The housing joins a welding robot's forearm to its elbow and encloses the forearm's roll gears. Datum is the forearm axis at the elbow, z forward. The forearm tube turns in two bearings, 125 mm outside and 13 mm wide, starting at z = 1 and 129. The elbow axis is 120 mm below; the arm's head there is 104 mm wide, and 38 mm pivot stubs have flanges 78 mm either side of centre. On one side a 30 mm pin, 178 mm behind the elbow axis, takes 21 kN from a drive rod. Towards that side lie a pinion shaft in a 30 mm bush that ends at z = 9, 88 mm out and 19 mm up, and a motor with a 40 mm pilot, 118 mm out and 6 mm down, its flange at z = 14. Three M5 screws on an 82 mm circle hold the motor. A feeder's four M8 screws, at ±24 mm and z = 40 and 105, put 180 N on a level 80 mm up. On the drive rod's side, on faces 78 mm out, the feeder's stay takes two M8 screws, at z = -150 and -126, 106 and 110 mm down, and a cable clamp one M5, at z = 31, 54 mm down. Four M4 screws on a 136 mm circle hold a seal ring to the front, at z = 142. 1,200 a year.

Bearings, gear case, elbow fork and drive lever must stay aligned, so one casting holds them all. A356 keeps the moving mass down. The inside is cored in sand, and five sides are milled.

The barrel keeps at least 11 mm of wall round the front bearing after draft. With the tube's bearings 128 mm apart, the forearm is held against tipping. The gear case opens to the rear, where a cover closes it with eight M5 screws and two dowels.

The fork's cheeks are up to 27 mm thick. The lever grows out of one of them, 84 mm deep near the case and 52 mm round the pin, following the bending moment.

The pinion bush's seat is placed 0.2 mm off nominal so that an eccentric bush can set the mesh. The motor's pilot seat is 40.4 mm, which lets the motor shift before it is clamped.

A raised pad on the barrel carries the feeder. Its M8 threads are 19 mm deep, as aluminium needs.

CAD program (build123d, mm):

```python
"""Elbow housing."""

import math
from functools import cache
from build123d import *

ELBOW_OFFSET = 120
CRANK = 178
DRAFT = 1.2
STOCK = 3
LEAD_IN = 0.5
PRESS = 0.03
SNUG = 0.01
PITCH = {3: 0.5, 4: 0.7, 5: 0.8, 6: 1, 8: 1.25, 10: 1.5, 12: 1.75, 16: 2}
CENTRE = ((0, 0),)


def polar(r, angle, about=(0, 0)):
    return about[0] + r * math.cos(math.radians(angle)), about[1] + r * math.sin(math.radians(angle))


def ring(r, count, start=0, about=(0, 0)):
    return [polar(r, start + 360 * k / count, about) for k in range(count)]


def both_x(*points):
    return [(side * x, y, *rest) for x, y, *rest in points for side in (1, -1)]


def laid(points, about, angle=0):
    """A pattern turned by angle and moved to about."""
    return [(*polar(y, angle + 90, polar(x, angle, about)), *rest) for x, y, *rest in points]


def corners(x0, x1, y0, y1, r):
    return [(x, y, r) for x in (x0 + r, x1 - r) for y in (y0 + r, y1 - r)]


def centres(stage):
    return stage[0] * (stage[1] + stage[2]) / 2


ROLL_FIRST, ROLL_LAST = (1, 15, 63, 0.3), (1.5, 12, 108, 0.4)  # axis 4, 37.8:1
ECCENTRIC = 0.2
ROLL_BUSH = (30, 26, 9.5)
WRIST_PILOT = 40
WRIST_MOTOR_SCREWS = ring(41, 4, 45)
ROLL_MOTOR_SEAT = WRIST_PILOT + 0.4
HEAD_FACE = 52
PIN_FACES = (58, 78)
PIN_SEAT = 30
CASE_BACK, CASE_STEP, CASE_FLOOR, CASE_FRONT, BARREL_END, ROLL_COVER = -80, -38, 1, 14, 142, -93
ROLL_SHAFT_ANGLE, ROLL_MOTOR_ANGLE = 168, 219
ROLL_SHAFT_AT = polar(centres(ROLL_LAST), ROLL_SHAFT_ANGLE)
ROLL_MOTOR_AT = polar(centres(ROLL_FIRST), ROLL_MOTOR_ANGLE, ROLL_SHAFT_AT)
CASE_LOBES, CASE_R, BARREL_R = [(*ROLL_SHAFT_AT, 48), (*ROLL_MOTOR_AT, 52)], 97, 77
CASE_SCREWS = [*(polar(90.5, a) for a in (-110, -55, 0, 55, 110)), (-98.5, 59), (-152, -6), (-106, -50)]
CASE_DOWELS = [polar(90.5, 28), (-138, -32)]
CHEEK_MIDDLE, CHEEK_HALF = 68.5, 13.5
CHEEK = [(0, -ELBOW_OFFSET, 50), (22, -48, 25), (-50, -44, 25), (-50, -ELBOW_OFFSET, 25)]
LEVER = [(-6, -128, 42), (CASE_BACK, -134, 42), (-CRANK, -ELBOW_OFFSET, 26)]
STUB_SCREWS, SEAL_RING_SCREWS = ring(26, 4, 45), ring(68, 4, 45)
PAD_TOP, PAD_SCREWS = 80, both_x((24, 40), (24, 105))  # M8 equipment pads
STAY_SCREWS, CHEEK_CLAMP = [(-150, -106), (-126, -110)], (31, -54)
ROLL_SHAFT = [(10 + SNUG / 2, -88, CASE_BACK), (15, CASE_BACK, -14), (10 + PRESS, -14, CASE_FLOOR), (10 + SNUG / 2, CASE_FLOOR, 9)]
ROLL_SEAT_AT = polar(ECCENTRIC, ROLL_SHAFT_ANGLE + 90, ROLL_SHAFT_AT)
BARREL_NEAR, BARREL_FAR = Plane((0, 0, 0), (0, 0, 1), (-1, 0, 0)), Plane((0, 0, 0), (0, 0, -1), (1, 0, 0))


def hull(circles, plane=Plane.XY, grow=0):
    """The outline of a band drawn tight round circles (x, y, r)."""
    farthest = [max(circles, key=lambda c: c[0] * math.cos(a) + c[1] * math.sin(a) + c[2]) for a in (math.radians(k + 0.5) for k in range(360))]
    touched = [c for k, c in enumerate(farthest) if c != farthest[k - 1]]
    with BuildSketch(plane) as outline:
        if not touched:
            with Locations(farthest[0][:2]):
                Circle(farthest[0][2] + grow)
        else:
            pairs = zip(touched, touched[1:] + touched[:1])
            normals = [math.degrees(math.atan2(b[1] - a[1], b[0] - a[0]) - math.acos((a[2] - b[2]) / math.dist(a[:2], b[:2]))) for a, b in pairs]
            with BuildLine():
                for k, circle in enumerate(touched):
                    start, sweep, before = normals[k - 1], (normals[k] - normals[k - 1]) % 360, touched[k - 1]
                    Line(polar(before[2] + grow, start, before), polar(circle[2] + grow, start, circle))
                    ThreePointArc(*(polar(circle[2] + grow, start + sweep * t, circle) for t in (0, 0.5, 1)))
            make_face()
    return outline.sketch


def polygon(points, plane=Plane.XY, corner=0):
    with BuildSketch(plane) as outline:
        with BuildLine():
            Polyline(*points, close=True)
        make_face()
        if corner:
            fillet(outline.vertices(), corner)
    return outline.sketch


def lump(circles, z0, z1, edge=0, plane=Plane.XY, grow=0, draft=DRAFT):
    """A cast body that narrows from z0 to z1, where its edge is rounded."""
    with BuildPart() as body:
        extrude(hull(circles, grow=grow), amount=abs(z1 - z0), taper=draft)
        if edge:
            fillet(body.edges().group_by(Axis.Z)[-1], edge)
    return plane.location * Pos(0, 0, z0) * (body.part if z1 > z0 else body.part.mirror(Plane.XY))


def slab(circles, z0, z1, plane=Plane.XY, grow=0, mode=Mode.ADD):
    extrude(hull(circles, plane.offset(z0), grow), amount=z1 - z0, dir=plane.z_dir, mode=mode)


def prism(points, z0, z1, plane=Plane.XY, corner=0, mode=Mode.ADD):
    extrude(polygon(points, plane.offset(z0), corner), amount=z1 - z0, dir=plane.z_dir, mode=mode)


def pocket(circles, z0, z1, plane=Plane.XY, grow=0):
    slab(circles, z0, z1, plane, grow, Mode.SUBTRACT)


def disc(d, z0, z1, at=CENTRE, plane=Plane.XY, mode=Mode.ADD):
    with Locations(*[plane.location * Pos(x, y, (z0 + z1) / 2) for x, y in at]):
        Cylinder(d / 2, abs(z1 - z0), mode=mode)


def bore(d, z0, z1, at=CENTRE, plane=Plane.XY):
    disc(d, z0, z1, at, plane, Mode.SUBTRACT)


def seat(d, z0, z1, at=CENTRE, plane=Plane.XY):
    """A fitted bore with a lead-in at its mouth, z0."""
    bore(d, z0, z1, at, plane)
    with Locations(*[plane.location * Pos(x, y, z0) * Rot(0 if z1 > z0 else 180, 0, 0) for x, y in at]):
        Cone(d / 2 + LEAD_IN, d / 2 - LEAD_IN, 2 * LEAD_IN, align=(Align.CENTER, Align.CENTER, Align.MIN), mode=Mode.SUBTRACT)


def tap(d, z0, z1, at=CENTRE, plane=Plane.XY, pitch=None):
    """A blind thread from z0 to z1, drilled two pitches deeper."""
    pitch = pitch or PITCH[d]
    bore(d, z0, z1, at, plane)
    bore(d - pitch, z1, z1 + math.copysign(2 * pitch, z1 - z0), at, plane)


def cheek(side, *outlines):
    """A cheek of the elbow fork, thickest at the parting."""
    thin = [(z, CHEEK_HALF - abs(z - CASE_BACK) * math.tan(math.radians(DRAFT))) for z in (-210, CASE_BACK, 52)]
    with BuildPart() as plate:
        middle = BARREL_NEAR.offset(-side * CHEEK_MIDDLE)
        for outline in outlines:
            add([lump(outline, 0, way * (CHEEK_HALF + 0.2), 6, middle, draft=0) for way in (1, -1)])
        prism([(side * CHEEK_MIDDLE + half, z) for z, half in thin] + [(side * CHEEK_MIDDLE - half, z) for z, half in thin[::-1]], 0, 200, Plane.XZ, mode=Mode.INTERSECT)
    return plate.part


@cache
def elbow_housing_skin():
    with BuildPart() as housing:
        add(lump([(0, 0, CASE_R), *CASE_LOBES], CASE_BACK, CASE_STEP, 8))
        add(lump([(0, 0, CASE_R), *CASE_LOBES], CASE_BACK, CASE_BACK - STOCK))
        add(lump([(0, 0, BARREL_R + 3), *CASE_LOBES], CASE_STEP - 10, CASE_FRONT + STOCK, 2, grow=-2))
        add(lump([(0, 0, BARREL_R)], 0, BARREL_END + STOCK))
        add(lump(corners(-38, 38, 40, PAD_TOP + 5, 4), CASE_STEP - 5, 124, 0))
        add([cheek(-1, CHEEK, LEVER), cheek(1, CHEEK), lump(corners(-82.5, -54.5, -104, -50, 3), CASE_BACK, -52)])
    return housing.part


@cache
def elbow_housing_core():
    """The gear case of axis 4 and the bore for the forearm."""
    lobes = [(*ROLL_SHAFT_AT, 38), (*ROLL_MOTOR_AT, 27)]
    with BuildPart() as core:
        add(lump([(0, 0, 85.5), *lobes], CASE_BACK - STOCK, CASE_STEP - 8, 4))
        add(lump([(0, 0, 70), *lobes], CASE_STEP - 14, CASE_FLOOR - 2, 4, grow=-1))
        add(lump([(0, 0, 59.5)], CASE_FLOOR - 3, BARREL_END + STOCK))
    return core.part


@cache
def make_elbow_housing():
    elbow, pin = [(0, -ELBOW_OFFSET)], [(-CRANK, -ELBOW_OFFSET)]
    with BuildPart() as housing:
        add(elbow_housing_skin())
        add(elbow_housing_core(), mode=Mode.SUBTRACT)
        pocket([(0, 0, CASE_R), *CASE_LOBES], ROLL_COVER - 1, CASE_BACK, grow=1)
        bore(160, BARREL_END, BARREL_END + 5)
        seat(125, BARREL_END, BARREL_END - 13)
        seat(125, CASE_FLOOR - 2, CASE_FLOOR + 13)
        tap(4, BARREL_END, BARREL_END - 10, SEAL_RING_SCREWS)
        seat(ROLL_BUSH[0], CASE_FLOOR - 2, ROLL_SHAFT[-1][2], [ROLL_SEAT_AT])
        bore(21, CASE_FLOOR, ROLL_SHAFT[-1][2] + 1, [ROLL_SEAT_AT])
        pocket(laid(corners(-60, 38, -90, 100, 1), ROLL_MOTOR_AT), CASE_FRONT, CASE_FRONT + 5)
        seat(ROLL_MOTOR_SEAT, CASE_FRONT, CASE_FLOOR - 3, [ROLL_MOTOR_AT])
        tap(5, CASE_FRONT, CASE_FRONT - 10, laid(WRIST_MOTOR_SCREWS[1:], ROLL_MOTOR_AT))
        tap(5, CASE_BACK, CASE_BACK + 11, CASE_SCREWS)
        bore(4, CASE_BACK, CASE_BACK + 9, CASE_DOWELS)
        # Elbow fork and rod lever
        for side in (BARREL_NEAR, BARREL_FAR):
            bore(68, PIN_FACES[1], PIN_FACES[1] + 5, elbow, side)
            seat(38, PIN_FACES[1], HEAD_FACE, elbow, side)
            tap(6, PIN_FACES[1], PIN_FACES[1] - 14, laid(STUB_SCREWS, elbow[0]), side)
        bore(39, PIN_FACES[1], PIN_FACES[1] + 5, pin, BARREL_NEAR)
        bore(39, PIN_FACES[0] - 5, PIN_FACES[0], pin, BARREL_NEAR)
        seat(PIN_SEAT, PIN_FACES[1], PIN_FACES[0], pin, BARREL_NEAR)
        # Equipment pads
        pocket(corners(-45, 45, 25, 135, 1), -PAD_TOP - 10, -PAD_TOP, Plane.XZ)
        tap(8, -PAD_TOP, -PAD_TOP + 19, PAD_SCREWS, Plane.XZ)
        bore(22, PIN_FACES[1], PIN_FACES[1] + 5, STAY_SCREWS, BARREL_NEAR)
        bore(8, PIN_FACES[1], HEAD_FACE, STAY_SCREWS, BARREL_NEAR)
        bore(18, PIN_FACES[1], PIN_FACES[1] + 5, [CHEEK_CLAMP], BARREL_NEAR)
        tap(5, PIN_FACES[1], PIN_FACES[1] - 10, [CHEEK_CLAMP], BARREL_NEAR)
    return housing.part


result = make_elbow_housing()
```
